A swivelling link carries the press plate of a juice press below its lever. Take its pivot as datum, with the link hanging upright.

The pivot is a 5 mm pin across a channel 23 mm wide inside. It turns in two flanged bushes: 7 mm bodies 4 mm long, flanges 11 mm across and 1 mm thick. The plate's flat centre, about 28 mm across, lies 100.5 mm below the pivot. The plate is held by an M6 stud, 10 mm long, and users unscrew it by hand.

A plastic arm 14 mm wide passes between the link's sides, above the pivot. It stops, and a catch on it holds, a 3 mm cross pin that the link must carry 12.5 mm behind the pivot and 9.5 mm below it. When the plate is flipped up, the link's front edge, 11 mm from the pivot, rests on a boss.

Pressing puts 772 N down through it. Juice reaches it at every use. 30,000 a year.

Something has to pass between the sides, so the link is a U strap with its sole on the plate. Outside it is 20 mm wide; with the bush flanges that makes 22 mm in the 23 mm channel. In 2 mm sheet, 16 mm is left inside for the 14 mm arm.

Juice rules out painted steel, so it is stainless 304, stamped in a progressive die, folded and polished. The 7 mm bush seats are drilled in a jig after folding, to be in line.

Each leg is 22 mm wide and carries 386 N, only 9 MPa, or 28 under the bush. A rib pressed 2 mm inward stiffens it against sideways bending. It keeps clear of the edges and of the fold.

At the top rear each leg has a heel with a 3 mm hole, into which the cross pin is pressed. The front edge is straight, 11 mm from the pivot, to rest on the boss. An 8 mm hole in the sole takes the pilot of an M6 weld nut, so the plate's stud screws in from below.

The part in CadQuery (millimetres):

```python
"""Link."""

import cadquery as cq

SHEET = 2
SUMP_DEPTH = 3.5
PLATE_DISH = SUMP_DEPTH - 1  # the plate's middle is dished down, 1 mm less than the floor of the juice cup under it
NUT_HOLE = 8
LINK_B, LINK_W = 22, 20
LINK_L, LINK_TOP = 98 + PLATE_DISH, 9
HEEL_X, HEEL_Z, HEEL_R, HEEL_PIN = 12.5, -9.5, 4.5, 3  # its cross pin meets the plastic arm, which stops the link's swing
RIB_L, RIB_W, RIB_H, RIB_TOP = 62, 3.5, 2, -23
BUSH_D = 7
LINK_LEG = [(-LINK_B / 2, 2 * SHEET - LINK_L), (-LINK_B / 2, HEEL_Z - HEEL_R, 2), (-HEEL_X - HEEL_R, HEEL_Z - HEEL_R, HEEL_R - 1), (-HEEL_X - HEEL_R, HEEL_Z + HEEL_R, HEEL_R),
            (-8, LINK_TOP, 8), (LINK_B / 2, LINK_TOP, 9), (LINK_B / 2, 2 * SHEET - LINK_L)]


def trough(width, height, z, radius):
    """A block as long as the sole is broad, standing on z, with its lower long edges rounded."""
    return (
        cq.Workplane("XY", origin=(0, 0, z))
        .box(LINK_B, width, height, centered=(True, True, False))
        .edges("|X and <Z")
        .fillet(radius)
    )


def rib(y):
    """The rib's tapered slot, from y inwards."""
    return (
        cq.Workplane("ZX", origin=(0, y, rib_z))
        .slot2D(RIB_L + 2 * RIB_H, RIB_W + 2 * RIB_H)
        .extrude(RIB_H, taper=45)
    )


mid, side, rib_z = SHEET / 2, LINK_W / 2, RIB_TOP - RIB_L / 2

# leg
leg = (
    cq.Workplane("XZ", origin=(0, SHEET - side, 0))
    .polyline([c[:2] for c in LINK_LEG])
    .close()
    .extrude(SHEET)
)
for x, z, radius in [c for c in LINK_LEG if len(c) > 2]:
    leg = leg.edges(cq.selectors.NearestToPointSelector((x, mid - side, z))).fillet(radius)

# rib, pressed in from outside
leg = leg.union(rib(SHEET - side)).cut(rib(-side))

# sole, which lies on the plate
sole = trough(LINK_W, 3 * SHEET, -LINK_L, 2 * SHEET).cut(
    trough(LINK_W - 2 * SHEET, 2 * SHEET, SHEET - LINK_L, SHEET)
)

pins = (
    cq.Workplane("XZ")
    .circle(BUSH_D / 2)
    .moveTo(-HEEL_X, HEEL_Z)
    .circle(HEEL_PIN / 2)
    .extrude(LINK_W, both=True)
)
nut_hole = cq.Workplane("XY", origin=(0, 0, -LINK_L)).circle(NUT_HOLE / 2).extrude(SHEET)

link = leg.mirror("XZ", union=True).union(sole).cut(pins).cut(nut_hole)

result = link
```
